Two lengths of 1 mm aluminium guard meet behind a garage door's lintel with an 8 mm gap. One piece must join them and close the gap.

Sizes are from the guarded shaft's axis:

- The guard's outer faces lie 150 mm below and 150 mm behind, with a 45° panel that takes 60 mm off the corner.
- It turns up 94 mm in front, and outward at its top edge, 150 mm above.
- Both lengths have 6.6 mm holes 20 mm from the gap's middle: in the bottom 76 mm in front, and in the back 73 mm below and 125 mm above.
- One length's bottom has a notch to cover, reaching 28 mm from the middle, from 56 mm in front to 66 mm behind.
- A fixed leg, 20 mm wide with an M5 thread, spans the gap inside the guard, 125 mm above.

The guard weighs about 6 kg. 4,000 a year.

A strap of the guard's own material, 1 mm aluminium 3003-H14, follows the outside of the two lengths. It is laser-cut and bent twice on a brake, at the two ends of the 45° panel.

It is 72 mm wide. That covers the gap and runs 8 mm past the notch, and it leaves 16 mm from the hole centres to the edges. It starts 5 mm short of the guard's front edge. At the back it ends 138 mm above the axis, below the lip that turns outward.

Six 6.6 mm holes match those in the two lengths and take large blind rivets. A seventh lies on the middle line, 125 mm above the axis. Its M5 screw passes through the gap into the fixed leg and clamps both sheet edges between leg and strap, so the leg carries the middle of the guard.

CAD program (CadQuery, mm):

```python
"""Hood splice. Laps both lengths of the hood, and covers the notch of the left one."""

import math

import cadquery as cq

GUIDE_D = 34
POST = 60
HOOD, HOOD_T, HOOD_R, HOOD_CORNER, HOOD_LIP = 150, 1, 2, 60, 12  # guards the coil from below and behind; HOOD is from the shaft's axis
HOOD_Y = POST + 2
SPLICE_W = 72
BRACKET_HOLE = 20
WALL = 1.3  # of the door's slats, not of this strap
CREST = 13.4
POCKET = 4.2
HEEL = POCKET + WALL  # back of the door's slats, from the line of their joints
HANG_Y = (GUIDE_D + CREST - HEEL) / 2  # line of the slats' joints, from the front of the door's posts
SHAFT_Y = HANG_Y + 135
M6_CLEAR = 6.6
LAP = HOOD + HOOD_T / 2
SPLICE_LINE = [(HOOD_Y + 5 - SHAFT_Y, -LAP), (HOOD - HOOD_CORNER, -LAP), (LAP, HOOD_CORNER - HOOD), (LAP, HOOD - HOOD_LIP)]
HOOD_SEATS = [(HOOD_Y + 18 - SHAFT_Y, HOOD_T - HOOD), (HOOD - HOOD_T, -73), (HOOD - HOOD_T, 125)]


def sheet_side(offset):
    """Corners of one face of the sheet, offset outwards from its middle line."""
    (y0, z0), (y1, z1), (y2, z2), (y3, z3) = SPLICE_LINE
    miter = offset * math.tan(math.radians(22.5))
    return [(y0, z0 - offset), (y1 + miter, z1 - offset), (y2 + offset, z2 - miter), (y3 + offset, z3)]


def bends(side):
    first, second = [cq.selectors.NearestToPointSelector((0, y, z)) for y, z in side[1:3]]
    return first + second


outer = sheet_side(HOOD_T / 2)
inner = sheet_side(-HOOD_T / 2)

splice = (
    cq.Workplane("YZ")
    .polyline(outer + inner[::-1])
    .close()
    .extrude(SPLICE_W / 2, both=True)
    .edges("|X")
    .edges(bends(outer))
    .fillet(HOOD_R + HOOD_T)
    .edges("|X")
    .edges(bends(inner))
    .fillet(HOOD_R)
)

(floor_y, floor_z), (wall_y, low_z), (_, high_z) = HOOD_SEATS

floor_holes = (
    cq.Workplane("XY", origin=(0, floor_y, floor_z))
    .pushPoints([(-BRACKET_HOLE, 0), (BRACKET_HOLE, 0)])
    .circle(M6_CLEAR / 2)
    .extrude(3 * HOOD_T, both=True)
)
wall_holes = (
    cq.Workplane("XZ", origin=(0, wall_y, 0))
    .pushPoints([(side * BRACKET_HOLE, z) for side in (-1, 1) for z in (low_z, high_z)] + [(0, high_z)])
    .circle(M6_CLEAR / 2)
    .extrude(3 * HOOD_T, both=True)
)

result = splice.cut(floor_holes).cut(wall_holes)
```
